- Exit half of an air shower's ceiling; it also holds the roof's cables and two cross ribs.
- Datum: middle of its underside, seen from above, y toward the other half. Height available: 70.
- Side boxes stand 1220 apart. M6 bolts come from them at y -325, 35 and 395, 32 up, with 1.5 spacers for sealing tape.
- A door header carries the end at y -500. The other half meets it at y 500, with M6 at x ±150 and ±450, 32 up.
- Cable bushes: 32 in both sides at y 165, 32 up; 20 in the floor at (0, -465). One in the other half's wall, at x 0 and 32 up, has wings 33 across that reach through.
- Lamp 210 x 170 at (-80, 35); M12 sensor at (370, 450); M6 buffer at (-276, 466).
- 900 N from a fitter kneeling on a rib.
- 120 a year.

The ceiling has to be a smooth, wipeable face below and a cable trough above. One tray does both: 1.2 mm stainless 304, laser cut, with four edges folded up 70 and the relieved corners welded shut.

It is 1217 wide, which is 1220 less two spacers, and 1000 long, half the cabinet.

The upright edges do the carrying. A rib passes a kneeling fitter's 900 N to the sides. Even if one M6 bolt took it all, 900 / 20 mm² would be 45 MPa of shear. The holes for their rivet nuts are 9 mm.

Where the two halves meet, the bolt holes are 7 mm for M6, so that folded walls can be lined up. The cable hole there is 34 and not 32. The bush snaps into the other tray, and its wings, 33 across, need room to spring open within this wall.

In the floor, the sensor gets a 12.5 hole, and the buffer 8.7 for a pressed-in nut.

CAD program (CadQuery, mm):

```python
"""Exit roof tray."""

import cadquery as cq

WIDTH, DEPTH, HEIGHT = 1720, 2000, 2050
BOX, ROOF = 250, 70  # thickness of a side box and of the roof
HALF, CEILING = WIDTH / 2 - BOX, HEIGHT - ROOF
SKIN = 1.2
FIT = 0.2
LOOSE = {4: 5, 5: 6, 6: 7}  # clearance holes by thread, where folded or welded pieces have to be lined up
CLINCH_HOLE = {4: 5.4, 6: 8.7}
RIVET_NUT_HOLE = {4: 6, 5: 7, 6: 9}
SPACER_HEAD = {5: (10, 1), 6: (13, 1.5)}  # flat heads of the rivet nuts that keep door frames and roof a taped joint off the boxes
ROOF_X = HALF - SPACER_HEAD[6][1]
FRAME_D = 70
BAY_Y = (DEPTH / 2 - FRAME_D) / 2
SEAM_GAP = 2
ROOF_BOLT_Y, ROOF_BOLT_Z, CABLE_WAY_Y, CABLE_WAY_D = (-360, 0, 360), CEILING + 32, 130, 32  # from a bay's middle
PANEL_D = 10
KNUCKLE_D = 12
KNUCKLE_OUT = 7
PANEL_SWING = 92
KNUCKLE_OFF = KNUCKLE_D / 2 - SEAM_GAP + FIT
BUMPER_D = 30
BUMPER_REACH = 870
ROOF_L = DEPTH / 2
ROOF_BAY = ROOF_L / 2 - BAY_Y
ROOF_JOINT_X = (-450, -150, 150, 450)
LAMP_X = 80
SENSOR_AT, SENSOR_D = (370, 450), 12
LOCK_WAY_D = 20
LAMP_CUT = (210, 170)


def holes(plane, places, d, depth, both=False):
    """Cutters for round holes, placed in the plane's own coordinates."""
    return cq.Workplane(plane).pushPoints(places).circle(d / 2).extrude(depth, both=both)


def tray(length, width, depth, t):
    """A sheet on z = 0 with four edges folded up and its corners relieved."""
    piece = cq.Workplane("XY").box(length - 6 * t, width - 6 * t, t, centered=(True, True, False))
    for k, (span, run) in enumerate([(length, width), (width, length)] * 2):
        edge = span / 2
        flange = (
            cq.Workplane("XZ")
            .moveTo(edge - 3 * t, 0)
            .lineTo(edge - 2 * t, 0)
            .tangentArcPoint((edge, 2 * t), relative=False)
            .lineTo(edge, depth)
            .lineTo(edge - t, depth)
            .lineTo(edge - t, 2 * t)
            .tangentArcPoint((edge - 2 * t, t), relative=False)
            .lineTo(edge - 3 * t, t)
            .close()
            .extrude(run / 2 - t - FIT, both=True)
        )
        piece = piece.union(flange.rotate((0, 0, 0), (0, 0, 1), 90 * k))
    return piece.cut(cq.Workplane("XY").rarray(length, width, 2, 2).box(6 * t, 6 * t, 6 * t))


PANEL_AXIS = (PANEL_D + KNUCKLE_OUT - HALF, DEPTH / 2 - KNUCKLE_OFF, 0)
BUMPER_AT = (
    cq.Location(cq.Vector(*PANEL_AXIS))
    * cq.Location(cq.Vector(0, 0, 0), cq.Vector(0, 0, 1), PANEL_SWING)
    * cq.Location(cq.Vector(BUMPER_D / 2 - KNUCKLE_OUT, -BUMPER_REACH, 0))
).toTuple()[0]

bolt_z = ROOF_BOLT_Z - CEILING
end = cq.Plane(origin=(0, ROOF_L / 2, 0), xDir=(1, 0, 0), normal=(0, -1, 0))

lamp = (
    cq.Workplane("XY")
    .box(*LAMP_CUT, SKIN, centered=(True, True, False))
    .edges("|Z")
    .fillet(2)
    .translate((-LAMP_X, ROOF_BAY, 0))
)

piece = (
    tray(2 * ROOF_X, ROOF_L, ROOF, SKIN)
    .cut(lamp)
    .cut(holes("XY", [(0, (FRAME_D - ROOF_L) / 2)], LOCK_WAY_D, SKIN))
    # through both sides
    .cut(holes("YZ", [(ROOF_BAY + y, bolt_z) for y in ROOF_BOLT_Y], RIVET_NUT_HOLE[6], ROOF_X + 1, both=True))
    .cut(holes("YZ", [(ROOF_BAY + CABLE_WAY_Y, bolt_z)], CABLE_WAY_D, ROOF_X + 1, both=True))
    # through the end at +y
    .cut(holes(end, [(x, bolt_z) for x in ROOF_JOINT_X], LOOSE[6], SKIN))
    .cut(holes(end, [(0, bolt_z)], CABLE_WAY_D + 2, SKIN))
    # sensor and bumper
    .cut(holes("XY", [SENSOR_AT], SENSOR_D + 0.5, SKIN))
    .cut(holes("XY", [(-BUMPER_AT[0], DEPTH - ROOF_L / 2 - BUMPER_AT[1])], CLINCH_HOLE[6], SKIN))
)

result = piece
```
